One saddle at each end of a gantry's bridge rides on the side beam's rail and carries that end. x runs forward from the bridge's centre, y outward.
- Hanging plate below: y 0 to 25, x −210 to 420; M10 threads at y 12.5, x −190, −45, 45, 160, 300, 400.
- Two guide blocks below, 60 wide, centred at x −160 and 320, y 100; M8 threads 40 mm square.
- On top: oil cup, M8, at (243, 34); oil distributor at (362, 45), M5 screws 70 apart in x, 4 mm tube through its middle.
- Rack scrapers on both ends: M6 at y 43 and 67.
- A shelf on the outer edge: M6 at x −100, 50, 200.

One end bears up to 6.1 kN. The two ends are mirror images, and one part should serve both. 80 a year.

The bridge hangs 87.5 mm inside the rail, so the saddle is a short, wide lever. It bends most along the M10 row, where six holes leave 564 mm of width. At 22 mm thick the stress is 6,100 × 87.5 / (564 × 22²/6) = 12 MPa. The thickness is there for stiffness, and for M6 threads in the edges.

To serve both ends the plate is turned over. The holes in the face therefore all go right through, the distributor's M5 threads too: tapped through the full 22 mm, they take its screws from either face. The edge threads lie at mid-thickness, and both faces are milled, since either may rest on the guide blocks.

It is 630 mm long, like the hanging plate, and 133 wide, which covers the blocks with 3 mm to spare. The outer corners are rounded to 12 mm.

S235 plate is laser-cut with 1.5 mm of milling stock, faced, then drilled and tapped in a jig.

CAD program (build123d, mm):

```python
"""Truck saddle."""

from build123d import *

CLEAR = {4: 4.5, 5: 5.5, 6: 6.6, 8: 9, 10: 11, 12: 13.5, 16: 17.5, 24: 26}  # clearance holes, ISO 273
TAP_DEPTH = {4: 12, 5: 14, 6: 18, 8: 25, 10: 26}  # blind tapped holes


def grid(a, b, at=(0, 0)):
    """The corners of a rectangle a by b."""
    return [(at[0] + i * a / 2, at[1] + j * b / 2) for i in (-1, 1) for j in (-1, 1)]


def row(count, pitch, middle=0):
    return [middle + (k - (count - 1) / 2) * pitch for k in range(count)]


SPAN = 4500
RAIL = {25: dict(w=23, h=22, waist=16.6, pitch=60, screw=6, hole=7, head=11, sink=9, top=40, gap=5.5, block_w=48, block_l=84, steel_l=58, holes=35, deep=8),
        30: dict(w=28, h=26, waist=20.5, pitch=80, screw=8, hole=9, head=14, sink=12, top=45, gap=6, block_w=60, block_l=97.4, steel_l=70, holes=40, deep=10)}
OIL_HOLE_D = 4.5
BEAM_RAIL_Y = 75
BRIDGE_L = 4110
FLANGE_T = 20
BRIDGE_END = BRIDGE_L / 2 + FLANGE_T
TRUCK_T, TRUCK_REAR, TRUCK_NOSE, TRUCK_R = 25, -210, 420, 12
TRUCK_SCREWS, TRUCK_BLOCKS = (-190, -45, 45, 160, 300, 400), (-160, 320)
SADDLE_W = 133
SADDLE_T = 22
SADDLE_RAIL_Y = SPAN / 2 - BEAM_RAIL_Y - BRIDGE_END
SADDLE_CUP, SADDLE_MANIFOLD = (243, 34), (362, 45)
SHELF_SCREWS = (-100, 50, 200)
SWEEPER_Y = 55
SWEEPER_SCREWS = row(2, 24)
MANIFOLD_SCREWS = [(x, 0) for x in row(2, 70)]
DOWN = (Align.CENTER, Align.CENTER, Align.MAX)


def spots(side, at, points):
    """Places on the face that looks toward side ("+x") at that coordinate; points hold the two other coordinates. Their z points out of the face."""
    k = "xyz".index(side[1])
    way = [float(side[0] + "1") * (i == k) for i in range(3)]
    return [Plane((*p[:k], at, *p[k:]), x_dir=(0, 1, 0) if k == 0 else (1, 0, 0), z_dir=way).location for p in points]


def drill(places, d, depth):
    with Locations(*places):
        Cylinder(d / 2, depth, align=DOWN, mode=Mode.SUBTRACT)


def tap(places, size, depth=None):
    drill(places, size, depth or TAP_DEPTH[size])


def block(x, y, z, mode=Mode.ADD):
    """A box from and to these coordinates."""
    with Locations((sum(x) / 2, sum(y) / 2, sum(z) / 2)):
        Box(abs(x[1] - x[0]), abs(y[1] - y[0]), abs(z[1] - z[0]), mode=mode)


def moved(points, by):
    return [(a + by[0], b + by[1]) for a, b in points]


def block_holes(size, at):
    return grid(RAIL[size]["holes"], RAIL[size]["holes"], at)


half = SADDLE_T / 2
with BuildPart() as saddle:
    block((TRUCK_REAR, TRUCK_NOSE), (0, SADDLE_W), (-half, half))
    fillet(saddle.edges().filter_by(Axis.Z).group_by(Axis.Y)[-1], TRUCK_R)
    drill(spots("+z", half, [(x, TRUCK_T / 2) for x in TRUCK_SCREWS]), CLEAR[10], SADDLE_T)
    drill(spots("+z", half, [p for x in TRUCK_BLOCKS for p in block_holes(30, (x, SADDLE_RAIL_Y))]), CLEAR[8], SADDLE_T)
    tap(spots("+z", half, [SADDLE_CUP]), 8, SADDLE_T)
    tap(spots("+z", half, moved(MANIFOLD_SCREWS, SADDLE_MANIFOLD)), 5, SADDLE_T)
    drill(spots("+z", half, [SADDLE_MANIFOLD]), OIL_HOLE_D, SADDLE_T)
    for side, x in (("-x", TRUCK_REAR), ("+x", TRUCK_NOSE)):
        tap(spots(side, x, [(SWEEPER_Y + y, 0) for y in SWEEPER_SCREWS]), 6)
    tap(spots("+y", SADDLE_W, [(x, 0) for x in SHELF_SCREWS]), 6)

result = saddle.part
```
